Please draw the small gear on a toy's rotor motor. Datum: the motor's lower face, with the shaft pointing down.

- The shaft is 1.0 mm, knurled, and ends 2.7 mm below the face.
- It drives an acetal gear at 7.2 mm centres: 38 teeth, module 0.3, 20°, profile shift -0.35, already thinned by 0.08 mm for backlash. The gear's teeth lie 1.3 to 3.3 mm below the face and float 0.2 mm either way.
- The ratio is 3.8 to 1.
- A wheel's axle turns below it, with its top 4.1 mm below the face.

Peak load is 0.8 mN m at 48,600 rpm. It runs dry, next to a motor at about 80 °C. We need 400,000 a year.

The ratio gives 10 teeth. I shift the profile by +0.35, which matches the gear at these centres and removes most of the undercut that so few teeth would have.

Only 0.02 mm of backlash comes off this piece. The tips keep a land of 0.07 mm; thinned by 0.08 mm they would come to a point.

The tooth force is 0.8/1.5 = 0.53 N, small for moulded nylon. PA6 also stands the warmth, and runs better against acetal than acetal does against itself.

The face is 3.2 mm wide, so it covers the gear through all its float. The bore is blind, 0.97 mm across with a 0.8 mm floor. Pressed on until the shaft meets the floor, the pinion sets its own height, 0.3 mm clear of the motor. The wall under the tooth roots is 0.7 mm.

The part in FreeCAD (millimetres):

```python
"""Pinion. Its origin is the middle of its lower end, 3.5 mm below the motor's face; z points up, toward the motor."""

import math
import FreeCAD as App
import Part
from FreeCAD import Vector

LEAD_IN = 0.3
MODULE = 0.3
PINION_TEETH = 10
SHIFT = 0.35
PINION_BACKLASH = 0.02
PINION_FACE = 3.2
GEAR_FLOOR, GEAR_PRESS = 0.8, 0.03  # the bore is blind: the pinion is pressed on until its floor meets the shaft's end
MOTOR_SHAFT_D = 1


def tan(angle):
    return math.tan(math.radians(angle))


def lead_in(d, z, way):
    """The cone at the mouth of a bore that runs from z along way."""
    return Part.makeCone(d / 2 + LEAD_IN * tan(25), d / 2, LEAD_IN, Vector(0, 0, z), Vector(0, 0, way))


def teeth(count, shift, backlash):
    """The outline of a 20 degree involute wheel, with a tooth on +x."""
    pitch = MODULE * count / 2
    base, tip, root = pitch * math.cos(math.radians(20)), pitch + MODULE * (1 + shift), pitch - MODULE * (1.4 - shift)

    def involute(r):
        a = math.acos(min(base / r, 1))
        return math.tan(a) - a

    def half(r):
        return (MODULE * (math.pi / 2 + 2 * shift * tan(20)) - backlash) / (2 * pitch) + involute(pitch) - involute(r)

    def at(r, a):
        return Vector(r * math.cos(a), r * math.sin(a), 0)

    start, step, edges = max(base, root), 2 * math.pi / count, []
    middle = (start + tip) / 2
    for a in (k * step for k in range(count)):
        if start > root:
            edges.append(Part.makeLine(at(root, a - half(root)), at(start, a - half(root))))
        edges.append(Part.Arc(*(at(r, a - half(r)) for r in (start, middle, tip))).toShape())
        edges.append(Part.makeLine(at(tip, a - half(tip)), at(tip, a + half(tip))))
        edges.append(Part.Arc(*(at(r, a + half(r)) for r in (tip, middle, start))).toShape())
        if start > root:
            edges.append(Part.makeLine(at(start, a + half(root)), at(root, a + half(root))))
        edges.append(Part.makeLine(at(root, a + half(root)), at(root, a + step - half(root))))
    return Part.Face(Part.Wire(edges))


def blind_bore(d, top):
    """A gear's bore for a knurled shaft of diameter d, with its lead-in."""
    bore = Part.makeCylinder((d - GEAR_PRESS) / 2, top - GEAR_FLOOR, Vector(0, 0, GEAR_FLOOR))
    return bore.fuse(lead_in(d - GEAR_PRESS, top, -1))


pinion = teeth(PINION_TEETH, SHIFT, PINION_BACKLASH).extrude(Vector(0, 0, PINION_FACE))
pinion = pinion.cut(blind_bore(MOTOR_SHAFT_D, PINION_FACE)).removeSplitter()

result = pinion
Part.show(result)
```
